- Joins a hose boom to the upright spindle on which it swings, on top of a washing robot.
- Datum: where the boom's axis crosses the spindle's.
- The boom must rise by 4 degrees, to clear parts below it.
- Spindle: stem 19.95 mm across, from a shoulder 13 mm below the datum to 20 mm above it. A water fitting is screwed on the stem's end.
- The boom is a square tube, 28.95 mm inside, which starts 25 mm out. An M6 screw from above, 95 mm out, holds it.
- Load: 50 N at the tip, 785 mm out, so 39 N m. The boom must not slip round on the stem.
- Rain, wash water, sun.
- 300 a year.

The tube's square inside suggests the stock: 28.575 mm square 6061-T6 bar, which slides in with 0.4 mm of play and needs no work on its sides. I saw off 147 mm. It reaches 115 mm out, so the tube overlaps it by 90 mm.

The 4 degrees go into the hub, because spindle and tube are then both plain. The bore is reamed to 20 mm at that slant, and a seat is faced square to it, 13 mm below the datum. Bore and seat together take the tilting load. The seat runs out of the bar about 18 mm from the axis, before the tube begins.

Beside the bore two walls of 4.3 x 27.3 mm remain: 39,000 / 1,066 mm3 = 37 MPa.

A 2 mm slit from the tail to the bore, with an M6 screw across it 19 mm behind the axis, clamps the stem. The boom can be set at any angle and taken off again. An M6 thread on top, at 95 mm, draws the tube down on the bar.

The part in FreeCAD (millimetres):

```python
"""Boom hub."""

import FreeCAD as App
import Part
from FreeCAD import Vector

Y = Vector(0, 1, 0)
Z = Vector(0, 0, 1)
G18, G14 = 9.728, 13.157  # ISO 228 G1/8 and G1/4
PITCH = {3: 0.5, 4: 0.7, 5: 0.8, 6: 1, 8: 1.25, 16: 1.5, G18: 0.907, G14: 1.337}
CLEAR = {3: 3.4, 4: 4.5, 5: 5.5, 6: 6.6, 8: 9}
BOOM_RISE, HUB_SEAT = 4, 13
HUB_SQ, HUB_TAIL, HUB_NOSE, HUB_CLAMP, HUB_SCREW, HUB_SLIT = 28.575, 32, 115, 19, 95, 2


def at(place, up=Z):
    """A place whose z points along up."""
    return App.Placement(place, App.Rotation(Z, up))


def hole(place, along, d, depth, **more):
    return {"at": place, "along": along, "d": d, "depth": depth, **more}


def tapped(place, along, size, depth):
    return hole(place, along, round(size - PITCH[size], 1), depth + 3 * PITCH[size], tap=size, tap_depth=depth)


def drill(part, holes):
    """Drills, reams, taps and countersinks the part."""
    for h in holes:
        r, depth = h["d"] / 2, h["depth"]
        wall = [(h.get("ream", h["d"]) / 2, z) for z in (0, depth)]
        if "tap" in h:
            wall = [(h["tap"] / 2, 0), (h["tap"] / 2, h["tap_depth"]), (r, h["tap_depth"]), (r, depth)]
        if "countersink" in h:
            wall[:1] = [(h["countersink"] / 2, 0), (wall[0][0], h["countersink"] / 2 - wall[0][0])]
        points = [(0, 0), *wall, (0, depth + 0.6 * r), (0, 0)]
        # drawn on the -x side, so that the seam of the bore falls in the slit
        section = Part.Face(Part.makePolygon([Vector(-x, 0, z) for x, z in points]))
        tool = section.revolve(Vector(0, 0, 0), Z, 360)
        if tool.Volume < 0:
            tool.reverse()
        part = part.cut(tool.transformed(at(h["at"], h["along"]).toMatrix()))
    return part


HUB_AXIS = App.Rotation(Y, BOOM_RISE).multVec(Z)
HUB_BOTTOM = HUB_AXIS * -HUB_SEAT
HUB_HOLES = [
    hole(HUB_BOTTOM, HUB_AXIS, 19.5, HUB_SQ + 3, ream=20, countersink=21),
    tapped(Vector(HUB_SCREW, 0, HUB_SQ / 2), Vector(0, 0, -1), 6, 12.5),
]
HUB_HOLES += [
    hole(Vector(-HUB_CLAMP, -HUB_SQ / 2, 0), Y, CLEAR[6], HUB_SQ / 2 - 0.5),
    tapped(Vector(-HUB_CLAMP, HUB_SQ / 2, 0), Vector(0, -1, 0), 6, HUB_SQ / 2 + 3),
]

hub = Part.makeBox(HUB_NOSE + HUB_TAIL, HUB_SQ, HUB_SQ, Vector(-HUB_TAIL, -HUB_SQ / 2, -HUB_SQ / 2))
hub = hub.cut(Part.makeBox(HUB_TAIL, HUB_SLIT, HUB_SQ, Vector(-HUB_TAIL, -HUB_SLIT / 2, -HUB_SQ / 2)))

# everything below the tilted seat goes
below = Part.makeBox(400, 100, 50, Vector(-200, -50, -50))
hub = hub.cut(below.transformed(at(HUB_BOTTOM, HUB_AXIS).toMatrix()))
hub = drill(hub, HUB_HOLES)

result = hub
Part.show(result)
```
